Skimmed oil from our parts washer drips into a small pail at the side of the tank. Give the pail a place on the tank's outer wall from which a bump won't slide it and an operator can take it with one hand.

Work from the wall's face and the level of the pail's base, which is 250 mm above the floor. The pail's axis is 82.5 mm from the wall. Its base is 130 mm across, with a foot ring below it, 120 mm outside and 4 mm deep. It widens to 158 mm over the rim and is 170 mm high. The oil trough ends 197 mm above the base, so there is room to lift the pail a little before drawing it straight out.

Full to the brim it weighs 2.7 kg. The wall gets nearly as hot as the solution, up to 80 °C, and oil will be spilt. We make 150 machines a year, with one pail each.

The pail's own foot ring can do the locating. A 122 mm hole in the shelf takes the 120 mm ring, and the 130 mm base rests on the metal around it. The pail cannot slide, yet a lift of just over 4 mm frees it, and the trough leaves 27 mm above the rim. Spilt oil does not collect under the pail either.

The shelf is a tray of 2.5 mm S235, 170 mm wide and 165 mm deep, with both sides bent up and the front left open for drawing the pail out. Inside, 165 mm clears the pail's body.

The sides are 90 mm high at the wall and slope to 25 mm at the front. They give the shelf two upright welds to hang from. The full pail's moment, 26 N × 82.5 mm = 2.1 N m, then pulls at their tops with only about 24 N. A flat plate would hang on one weld along its thin edge.

It is laser-cut, bent twice and coated after welding, since it sits outside.

The model, in OpenSCAD:

```openscad
// Pail shelf. The wall's face is x = 0, and the shelf reaches toward -x.
// z = 0 is its underside, 2.5 mm below the pail's base.

$fn = 96;

SKIN = 2.5;  // thickness of the sheet
BEND_R = 3;
PAIL = [130, 150, 170];
PAIL_SHELF = [170, 165, 90, 25];  // width, reach, and height of the cheeks at the wall and at the front

width = PAIL_SHELF[0];
reach = PAIL_SHELF[1];
back = PAIL_SHELF[2];
front = PAIL_SHELF[3];
eps = 0.1;

// Area between the cheeks, with its walls moved in by an inset.
module trough(inset, top) {
    bend = SKIN + BEND_R;
    hull() {
        for (side = [-1, 1])
            translate([side * (width / 2 - bend), bend])
                circle(r = bend - inset);
        translate([-width / 2 + inset, bend])
            square([width - 2 * inset, top - bend]);
    }
}

// Sheet bent up at both sides.
module folded() {
    translate([-reach, 0, 0])
        rotate([90, 0, 90])
            linear_extrude(reach)
                difference() {
                    trough(0, back + eps);
                    trough(SKIN, back + 2 * eps);
                }
}

// Space above the sloping edges of the cheeks.
module slope() {
    rise = eps * (back - front) / reach;
    rotate([90, 0, 0])
        linear_extrude(width + 2 * eps, center = true)
            polygon([
                [eps, back + rise],
                [eps, back + 2 * eps],
                [-reach - eps, back + 2 * eps],
                [-reach - eps, front - rise]
            ]);
}

difference() {
    folded();
    slope();
    translate([-reach / 2, 0, -eps])
        cylinder(d = PAIL[0] - 8, h = SKIN + 2 * eps, $fn = 192);  // takes the pail's foot ring
}
```
